Background: a wax mill's upper roller rises and falls to set the sheet's thickness. This block carries one end of it and slides in a slot in the frame. Datum: the roller's axis with the mill closed, and the upright's inner face.
- Slot 50 mm wide, through an upright about 25 mm thick.
- Bronze bush: 34.08 mm outside, 28 mm long, pressed in from the inner side; its oil groove is centred 21 mm from its flange.
- The lower block's top is 42.5 mm below the axis. The two must meet there and stop the roller.
- The cap's underside is 40 mm above the axis; travel must be 4 mm.
- An adjusting screw presses down, and a 14 mm lifting spring pushes up from the lower block, both 12 mm outboard of the inner face. The spring is 36 mm long when closed, shared equally between the blocks.
- Load: 2.3 kN up, 2.9 kN sideways, 100 N endwise outward.
- The bush must be oiled from outside.
- Make 2,000 a year.

The block is milled from cast-iron bar, with guides and bore finished in one holding so that the roller stays square. It is 49.9 mm wide, which leaves 0.1 mm of play in the slot and 8 mm of iron on each side of the 34 mm bore.

Its height follows from the stops: 42.5 mm below the axis to meet the lower block, and 36 mm above, which leaves 4 mm under the cap. A lip 62 mm wide and 4 mm thick bears on the upright's inner face and takes the outward thrust.

The spring's pocket is 15 mm wide and 18 mm deep, half the closed spring, and stops 7.5 mm short of the bore. The oil hole starts in a small cup on the outer face, 24 mm above the axis, and slants down at 45° to the bush's groove, so oil runs in by itself.

CAD program (CadQuery, mm):

```python
"""Upper block.

The origin is on the roller's axis, at the upright's inner face.
+X points down, to the lower block, and +Z outward.
"""

from math import cos, radians, sin, tan
import cadquery as cq

LOWER_Z = 91
CENTRES = 85
UPPER_Z = LOWER_Z + CENTRES
TOP_Z = 216
UPRIGHT_X = 179
FACED_X = 167
SLOT_W = 50
LIFT = 4
BLOCK_T = 24
LIP_W = 62
LIP_T = 4
LIP_R = 3
UPPER_BACK = TOP_Z - LIFT - UPPER_Z
BLOCK_W = SLOT_W - 0.1
BUSH_D = 34
OIL_D = 3
OIL_AT = 17
OIL_SLANT = 45
CUP_D = 5
CUP_DEPTH = 2
POCKET_D, POCKET_DEPTH = 15, 18


def oil_mouth(up):
    """Where the oil hole enters a block; Z points out of it."""
    slant = radians(OIL_SLANT)
    return cq.Plane(
        origin=(up * (BUSH_D / 2 + (BLOCK_T - OIL_AT) * tan(slant)), 0, BLOCK_T),
        xDir=(0, 1, 0),
        normal=(up * sin(slant), 0, cos(slant)),
    )


back = UPPER_BACK
up = -1

lip = (
    cq.Workplane("XY", origin=(-back, 0, -LIP_T))
    .box(back + CENTRES / 2, LIP_W, LIP_T, centered=(False, True, False))
    .edges("|Z")
    .fillet(LIP_R)
)
body = cq.Workplane("XY", origin=(-back, 0, 0)).box(
    back + CENTRES / 2, BLOCK_W, BLOCK_T, centered=(False, True, False)
)
block = (
    lip.union(body)
    .faces("<Z")
    .workplane(origin=(0, 0, 0))
    .hole(BUSH_D)
    .faces(">X")
    .workplane(origin=(CENTRES / 2, 0, UPRIGHT_X - FACED_X))
    .hole(POCKET_D, POCKET_DEPTH)
)

oil_hole = cq.Workplane(oil_mouth(up)).circle(OIL_D / 2).extrude(-BUSH_D / 2)
# the cup runs on outwards, to clear the slanted mouth
cup = (
    cq.Workplane(oil_mouth(up))
    .workplane(offset=-CUP_DEPTH)
    .circle(CUP_D / 2)
    .extrude(CUP_DEPTH + BUSH_D / 2)
)

result = block.cut(oil_hole).cut(cup)
```
